- Holds an optical sensor that looks for stair edges ahead of or behind a moving robot.
- Datum: the robot's upright axis and the top of its deck, which is 225 mm above the floor.
- The beam must lean 55° from upright, outward, and meet the floor 594 mm from the axis.
- Sensor: M12 × 1 barrel, 25 g, with a 17 mm hexagon behind the mounting wall and an 18 mm nut, 6 mm thick, in front.
- Deck: 4 mm aluminium with two M4 threads at radius 223 mm, 22 mm apart across the beam's direction.
- A slot in the deck, 24 mm wide, lets the beam through from radius 254 mm outward.
- Load: only the sensor and the shaking of the drive, indoors.
- Yearly need: 1,200.

The angle is the whole job. From about 241 mm above the floor, one degree of error moves the spot by 13 mm, so the angle is bent in and not left to an adjustment that can slip.

One bend in 2 mm steel sheet does it. A 24 mm foot lies on the deck, and a 34 mm leg rises outward at 55°, so a sensor square to it looks along the wanted line. The hole is 12.4 mm, 20 mm up the leg from the bend. The nut's corners reach 10.4 mm from its centre, which leaves 3.6 mm of leg beyond them and keeps the nut off the deck.

The foot has two 4.5 mm holes, 15 mm behind the bend. The width of 36 mm takes both with metal to spare and keeps the leg stiff under so light a sensor. Zinc plating is enough indoors.

The part in CadQuery (millimetres):

```python
"""Drop bracket. Its x runs outward from the bend."""

import math
import cadquery as cq

CLEAR = {3: 3.4, 4: 4.5, 5: 5.5, 6: 6.6, 8: 9}  # clearance holes, by thread


def sin(a):
    return math.sin(math.radians(a))


def cos(a):
    return math.cos(math.radians(a))


SHEET = 2
DROP_TILT = 55
DROP_D = 12
DROP_W = 36
DROP_FOOT = 24
DROP_LEG = 34
DROP_AT = 20
DROP_HOLES = [(-15, 11), (-15, -11)]
DROP_FACE = cq.Plane(
    origin=(DROP_AT * cos(DROP_TILT), 0, DROP_AT * sin(DROP_TILT)),
    xDir=(0, 1, 0),
    normal=(-sin(DROP_TILT), 0, cos(DROP_TILT)),
)  # on a bracket's underside; z points against the beam


def on_leg(along, up):
    """A point of the section, along the leg from the bend and up from its underside."""
    return (along * cos(DROP_TILT) - up * sin(DROP_TILT), along * sin(DROP_TILT) + up * cos(DROP_TILT))


# the inside radius of the bend is one thickness
setback = 2 * SHEET * math.tan(math.radians(DROP_TILT / 2))

bracket = (
    cq.Workplane("XZ")
    .moveTo(-DROP_FOOT, 0)
    .lineTo(-setback, 0)
    .tangentArcPoint(on_leg(setback, 0), relative=False)
    .lineTo(*on_leg(DROP_LEG, 0))
    .lineTo(*on_leg(DROP_LEG, SHEET))
    .lineTo(*on_leg(setback, SHEET))
    .tangentArcPoint((-setback, SHEET), relative=False)
    .lineTo(-DROP_FOOT, SHEET)
    .close()
    .extrude(DROP_W / 2, both=True)
)
bracket = (
    bracket.copyWorkplane(cq.Workplane("XY", origin=(0, 0, SHEET)))
    .pushPoints(DROP_HOLES)
    .hole(CLEAR[4])
)
bracket = (
    bracket.copyWorkplane(cq.Workplane(DROP_FACE).workplane(offset=SHEET))
    .pushPoints([(0, 0)])
    .hole(DROP_D + 0.4, 2 * SHEET)
)

result = bracket
```
